Two crossed jaws cut plastic sprues; this is one of them, and 2,000 a year are needed. Dimensions start at the pivot and at the middle of the head's 12 mm thickness. The other jaw's hub is 25 mm across and fills half the thickness. A hollow rivet with a 9.03 mm spigot is pressed into this jaw and its lip flared. The cutting edge meets its partner on the centreline, from 23.5 mm ahead at one face, for 16 mm at 40 degrees across the thickness. Behind the pivot, a hollow cone of 11 degrees a side closes the tail, touching it 51 mm back and 7.5 mm off centre when shut; the jaw opens 7 degrees. A spring 5.6 mm in diameter stands between the tails 18.5 mm back. In a cut the cone presses with up to 1,080 N and the edge bears 1,770 N at its middle. When a hard sprue snaps, both tails together catch a 3.3 kN blow.

An edge that must stay sharp and a tail that must spring both call for hardened tool steel. I use O1, forged so that the hollow behind the blade comes from the die, then milled, hardened, blackened and ground.

The blade has a flat outer face and a 30 degree inner bevel that ends in a 0.1 mm land. A notch behind the edge lets the grinding wheel run out.

Half the thickness is cut away at the hub for the other jaw. The throat next to it is then half as thick and carries the whole cut, so its corner has a 4.5 mm radius.

The tail's cam is ground to a 50 mm radius along its length and round across it, so it nearly fills the cone when shut. Between 32 and 35 mm back, a small face stands 0.1 mm from the centreline. It meets its partner once the tails have sprung, and takes the surplus thrust off the edges. Behind it the tail is free to bend, and cushions the blow.

The model, in FreeCAD:

```python
"""Front jaw."""

import FreeCAD as App
import Part
from FreeCAD import Vector
from math import asin, atan2, cos, degrees, radians, sin, sqrt, tan

LEAD_IN = 0.5
HEAD = 12  # thickness
HUB_R = 12.5
BACK_STRAIGHT, TIP_X, TIP_W = 17, 36, 5  # the blade's back runs straight, then curves in to the tip
HEEL_X, EDGE_L, EDGE_ANGLE = 23.5, 16, 40  # the cutting edge rises from the heel
BEVEL, BEVEL_W, BEVEL_ROOT = 30, 3.5, 1
EDGE_LAND = 0.1  # the edges meet on this flat
HOLLOW_R, HOLLOW_START, HOLLOW_END = 6.5, 22, 75  # the forged hollow curves up from the bevel between these slopes
HOLLOW_X, HOLLOW_LEAN, HOLLOW_FILLET = 16, 30, 4  # its rear wall
NOTCH_W, NOTCH_DEPTH = 6, 4.5  # run-out for the grinding wheel
SHOULDER_GAP, ROOT_R = 1, 2.1
THROAT_R = 4.5  # between hub and shoulder, where the hardened jaw is half as thick and bears the whole cut
LAP_R, LAP_FRONT, LAP_REAR = 13.2, 5.5, -6.5
LAP_ROOT, LAP_RELIEF = 2, 0.8  # radius of the lap joint's corners, and how far it is sunk beside the ground floor
LAP_THROAT = 2  # the lap's wall ends this far from the middle, clear of the other jaw's throat
TAIL_L, TAIL_SLOPE, TAIL_GAP, TAIL_R = 60, 5, 1.5, 3  # length, slope of the back, room to the middle, radius of the end
STOP_GAP, STOP_X, STOP_L, STOP_RAMP, STOP_ROOT_R = 0.1, -35, 3, 8, 10  # gap, a face's rear edge and length, its two ramps
CAM_X, CAM_Y, CAM_R = -51, 7.5, 50  # where a shut tail bears on the cone, and its radius there
CAM_AXIS_Y, CAM_START, CAM_RUN_OUT_X = 0.5, 9, -39  # the cam is ground round about this axis, and runs out at this slope
CROWN, CROWN_X, CROWN_PILOT = 5, -10, 2  # the tail's back is rounded from here on
POCKET_X, POCKET_D, POCKET_DEPTH = -18.5, 6, 4  # seats of the jaw spring
SPIGOT = 9
END_FLOAT = 0.02  # of the back jaw, half in the lap joint and half under the rivet's head
LAP_PLAY = END_FLOAT / 4
FLARE_D = 10.4  # countersink in the front jaw
CONE_ANGLE = 11


def turned(x, y, angle):
    """The point (x, y), turned about the origin."""
    a = radians(angle)
    return Vector(x * cos(a) - y * sin(a), x * sin(a) + y * cos(a), 0)


def outward(slope):
    """The normal of a tail's back where it has this slope."""
    return turned(0, -1, -slope)


def lines(*points):
    """Straight segments from point to point."""
    return [Part.LineSegment(a, b) for a, b in zip(points, points[1:])]


def arc(centre, start, end):
    """The shorter arc about a centre."""
    middle = (start - centre) + (end - centre)
    return Part.Arc(start, centre + middle * ((start - centre).Length / middle.Length), end)


def make_face(curves):
    """The face within a closed chain of curves."""
    return Part.Face(Part.Wire([c.toShape() for c in curves]))


def beyond(point, direction):
    """All the room on one side of a plane."""
    return Part.makeCylinder(100, 100, point, direction)


def countersunk_hole(point, direction, radius, sink_radius, depth):
    """A hole with a 90 degree countersink."""
    hole = Part.makeCylinder(radius, depth, point, direction)
    return hole.fuse(Part.makeCone(sink_radius, radius, sink_radius - radius, point, direction))


CAM_CENTRE = Vector(CAM_X, -CAM_Y, 0) - outward(CONE_ANGLE) * CAM_R
CAM_END = degrees(asin((CAM_CENTRE.x + TAIL_L - TAIL_R) / (CAM_R - TAIL_R)))  # the slope at which the end's radius takes over
TAIL_CENTRE = CAM_CENTRE + outward(CAM_END) * (CAM_R - TAIL_R)


def tail_back(x):
    """The point at x on a tail's straight back, which is tangent to the hub."""
    return Vector(x, -HUB_R / cos(radians(TAIL_SLOPE)) - x * tan(radians(TAIL_SLOPE)), 0)


def cam_points():
    """A tail's cam, seen along the pivot: where it runs out, where its radius begins and ends, and the tail's end."""
    start, end = (CAM_CENTRE + outward(slope) * CAM_R for slope in (CAM_START, CAM_END))
    run = CAM_RUN_OUT_X - start.x
    return start + Vector(run, -run * tan(radians(CAM_START)), 0), start, end, TAIL_CENTRE + outward(90) * TAIL_R


def jaw_outline():
    """The jaw seen along the pivot: the blade lies above the X axis, and the tail below."""
    top, back, tip = Vector(0, HUB_R, 0), Vector(BACK_STRAIGHT, HUB_R, 0), Vector(TIP_X, TIP_W, 0)
    back_r = ((TIP_X - BACK_STRAIGHT)**2 + (HUB_R - TIP_W)**2) / (2 * (HUB_R - TIP_W))
    hub_back = outward(TAIL_SLOPE) * HUB_R
    notch = NOTCH_DEPTH - NOTCH_W / 2
    notch_front, notch_rear = Vector(HEEL_X, notch, 0), Vector(HEEL_X - NOTCH_W, notch, 0)

    # the roots between the hub and the straight edges
    y = SHOULDER_GAP - THROAT_R
    throat = Vector(sqrt((HUB_R + THROAT_R)**2 - y**2), y, 0)
    throat_start, throat_end = throat + Vector(0, THROAT_R, 0), throat * (HUB_R / (HUB_R + THROAT_R))
    y = ROOT_R - TAIL_GAP
    crotch = Vector(-sqrt((HUB_R + ROOT_R)**2 - y**2), y, 0)
    crotch_start, crotch_end = crotch - Vector(0, ROOT_R, 0), crotch * (HUB_R / (HUB_R + ROOT_R))

    # the roots of the stop's ramps
    ramp = degrees(atan2(TAIL_GAP - STOP_GAP, STOP_RAMP))
    foot = STOP_ROOT_R * tan(radians(ramp / 2))
    rear = Vector(STOP_X - STOP_RAMP - foot, STOP_ROOT_R - TAIL_GAP, 0)
    front = Vector(STOP_X + STOP_L + STOP_RAMP + foot, STOP_ROOT_R - TAIL_GAP, 0)
    down = Vector(0, -STOP_ROOT_R, 0)
    rear_ramp, front_ramp = rear + turned(0, -STOP_ROOT_R, ramp), front + turned(0, -STOP_ROOT_R, -ramp)

    return make_face(
        lines(top, back)
        + [arc(Vector(BACK_STRAIGHT, HUB_R - back_r, 0), back, tip)]
        + lines(tip, Vector(TIP_X, 0, 0), Vector(HEEL_X, 0, 0), notch_front)
        + [Part.Arc(notch_front, Vector(HEEL_X - NOTCH_W / 2, NOTCH_DEPTH, 0), notch_rear)]
        + lines(notch_rear, Vector(HEEL_X - NOTCH_W, SHOULDER_GAP, 0), throat_start)
        + [arc(throat, throat_start, throat_end), arc(Vector(), throat_end, hub_back)]
        + lines(hub_back, tail_back(-TAIL_L), Vector(-TAIL_L, -TAIL_GAP, 0), rear + down)
        + [arc(rear, rear + down, rear_ramp)]
        + lines(rear_ramp, Vector(STOP_X, -STOP_GAP, 0), Vector(STOP_X + STOP_L, -STOP_GAP, 0), front_ramp)
        + [arc(front, front_ramp, front + down)]
        + lines(front + down, crotch_start)
        + [arc(crotch, crotch_start, crotch_end), arc(Vector(), crotch_end, top)]
    )


EDGE_DIR = Vector(cos(radians(EDGE_ANGLE)), 0, sin(radians(EDGE_ANGLE)))
EDGE_UP = Vector(-sin(radians(EDGE_ANGLE)), 0, cos(radians(EDGE_ANGLE)))
EDGE_PLANE = App.Placement(Vector(HEEL_X, 0, -HEAD / 2), App.Rotation(Vector(0, 1, 0), EDGE_UP, EDGE_DIR, "ZXY"))
BEVEL_H = EDGE_LAND + BEVEL_W * tan(radians(BEVEL))
BEVEL_END = Vector(0, EDGE_LAND, 0) + turned(BEVEL_W + 0.6, 0, BEVEL)  # it runs out in the hollow, in a root radius
HOLLOW_FLOOR = BEVEL_H - HOLLOW_R * (1 - cos(radians(HOLLOW_START)))


def blade_hollow():
    """The room that the forging die sinks into a blade, open towards the other jaw."""
    floor = Vector(-HUB_R, HOLLOW_FLOOR, 0)
    bowl = Vector(BEVEL_W - HOLLOW_R * sin(radians(HOLLOW_START)), HOLLOW_FLOOR, 0)
    centre = bowl + Vector(0, HOLLOW_R, 0)
    wall = centre + turned(0, -HOLLOW_R, HOLLOW_END)
    wall_end = wall + turned(HEAD, 0, HOLLOW_END)
    section = make_face(
        lines(floor, bowl) + [arc(centre, bowl, wall)] + lines(wall, wall_end, Vector(-HUB_R, wall_end.y, 0), floor)
    )
    section.Placement = EDGE_PLANE
    section.translate(EDGE_DIR * (-2 * EDGE_L))
    hollow = section.extrude(EDGE_DIR * (4 * EDGE_L))

    rear = Vector(HOLLOW_X, 0, HEAD / 2)
    lean = Vector(cos(radians(HOLLOW_LEAN)), 0, sin(radians(HOLLOW_LEAN)))
    hollow = hollow.cut(beyond(rear, lean * -1))
    rim = [e for e in hollow.Edges if all(abs((v.Point - rear).dot(lean)) < 1e-4 for v in e.Vertexes)]
    return hollow.makeFillet(
        HOLLOW_FILLET, [e for e in rim if -HUB_R / 2 < e.CenterOfMass.y and e.CenterOfMass.z < HEAD / 2]
    )


def blade_bevel():
    """What is ground off the inside of a blade, from the land to the hollow."""
    start = Vector(0, EDGE_LAND, 0) - turned(1, 0, BEVEL)
    centre = BEVEL_END + turned(0, BEVEL_ROOT, BEVEL)
    root_end = centre + turned(0, -BEVEL_ROOT, BEVEL + 120)
    section = make_face(
        lines(start, BEVEL_END)
        + [arc(centre, BEVEL_END, root_end)]
        + lines(root_end, Vector(start.x, root_end.y + BEVEL_H, 0), start)
    )
    section.Placement = EDGE_PLANE
    return section.extrude(EDGE_DIR * (2 * EDGE_L))


def tail_crown():
    """What is rounded off both edges of a tail's back."""
    along, out = turned(1, 0, -TAIL_SLOPE), outward(TAIL_SLOPE)
    start = out * HUB_R + along * CROWN_X

    def at(x, z):
        return start + out * x + Vector(0, 0, z)

    low, high = HEAD / 2 - CROWN, HEAD / 2 + 1
    section = make_face(
        lines(at(0, low), at(CROWN_PILOT, low), at(CROWN_PILOT, high), at(-CROWN, high), at(-CROWN, HEAD / 2))
        + [arc(at(-CROWN, low), at(-CROWN, HEAD / 2), at(0, low))]
    )
    crown = section.revolve(start + out * CROWN_PILOT, Vector(0, 0, -1), 90)
    crown = crown.fuse(section.extrude(along * -TAIL_L))
    return crown.fuse(crown.mirror(Vector(), Vector(0, 0, 1)))


def tail_cam():
    """What is ground off a tail's end. The cam is round across the tail, and nearly fills the cone when the jaws are shut."""
    run_out, start, end, tip = cam_points()
    section = make_face(
        lines(run_out, start)
        + [arc(CAM_CENTRE, start, end), arc(TAIL_CENTRE, end, tip)]
        + lines(tip, Vector(tip.x - 1, tip.y, 0), Vector(tip.x - 1, -HUB_R, 0), Vector(run_out.x, -HUB_R, 0), run_out)
    )
    axis = Vector(0, -CAM_AXIS_Y, 0)
    section.rotate(axis, Vector(1, 0, 0), 180)
    return section.revolve(axis, Vector(1, 0, 0), 360)


def lap_recess():
    """The room for the other jaw's hub. The round relief at its wall's foot runs out along the shoulder; a cross cut trims the wall's thin ends."""
    root_x, root_z = LAP_R - LAP_ROOT, LAP_PLAY + LAP_RELIEF - LAP_ROOT
    floor_end = Vector(root_x - sqrt(LAP_ROOT**2 - (LAP_ROOT - LAP_RELIEF)**2), 0, LAP_PLAY)
    wall = Vector(LAP_R, 0, root_z)
    section = make_face(
        lines(Vector(0, 0, LAP_PLAY), floor_end)
        + [Part.Arc(floor_end, Vector(root_x, 0, root_z + LAP_ROOT), wall)]
        + lines(wall, Vector(LAP_R, 0, -HEAD), Vector(0, 0, -HEAD), Vector(0, 0, LAP_PLAY))
    )
    lap = section.revolve(Vector(), Vector(0, 0, 1), 360)

    cross = Part.makeBox(LAP_FRONT - LAP_REAR, 3 * HUB_R, HEAD, Vector(LAP_REAR, -1.5 * HUB_R, LAP_PLAY - HEAD))
    cross = cross.makeFillet(LAP_ROOT, [e for e in cross.Edges if e.Length > 2 * HUB_R])
    lap = lap.fuse(cross).removeSplitter()

    y = LAP_THROAT - LAP_ROOT
    left, right = Vector(root_x, y - LAP_ROOT, root_z), Vector(root_x, y + LAP_ROOT, root_z)
    left_foot, right_foot = Vector(root_x, y - LAP_ROOT, -HEAD), Vector(root_x, y + LAP_ROOT, -HEAD)
    relief = make_face(
        lines(left_foot, left)
        + [Part.Arc(left, Vector(root_x, y, root_z + LAP_ROOT), right)]
        + lines(right, right_foot, left_foot)
    )
    relief = relief.extrude(Vector(HEEL_X - NOTCH_W / 2 - LAP_R + LAP_ROOT, 0, 0))
    return lap.fuse(relief).removeSplitter()


def jaw():
    """A jaw without its pivot hole. Its blade lies towards Y, and its half of the lap joint towards Z."""
    outline = jaw_outline()
    outline.translate(Vector(0, 0, -HEAD / 2))
    blank = outline.extrude(Vector(0, 0, HEAD))
    for cutter in (tail_crown(), tail_cam(), lap_recess(), blade_hollow(), blade_bevel()):
        blank = blank.cut(cutter)
    blank = blank.cut(beyond(EDGE_PLANE.Base, EDGE_UP * -1))  # the flat outer face
    blank = blank.cut(beyond(EDGE_PLANE.Base + EDGE_DIR * EDGE_L, EDGE_DIR))  # the tip
    pocket = countersunk_hole(
        Vector(POCKET_X, -TAIL_GAP, 0), Vector(0, -1, 0), POCKET_D / 2, POCKET_D / 2 + LEAD_IN, POCKET_DEPTH
    )
    return blank.cut(pocket).removeSplitter()


blank = jaw()
# the rivet is pressed in, and flared into this countersink
front = blank.cut(countersunk_hole(Vector(0, 0, HEAD / 2), Vector(0, 0, -1), SPIGOT / 2, FLARE_D / 2, HEAD))

result = front
Part.show(result)
```
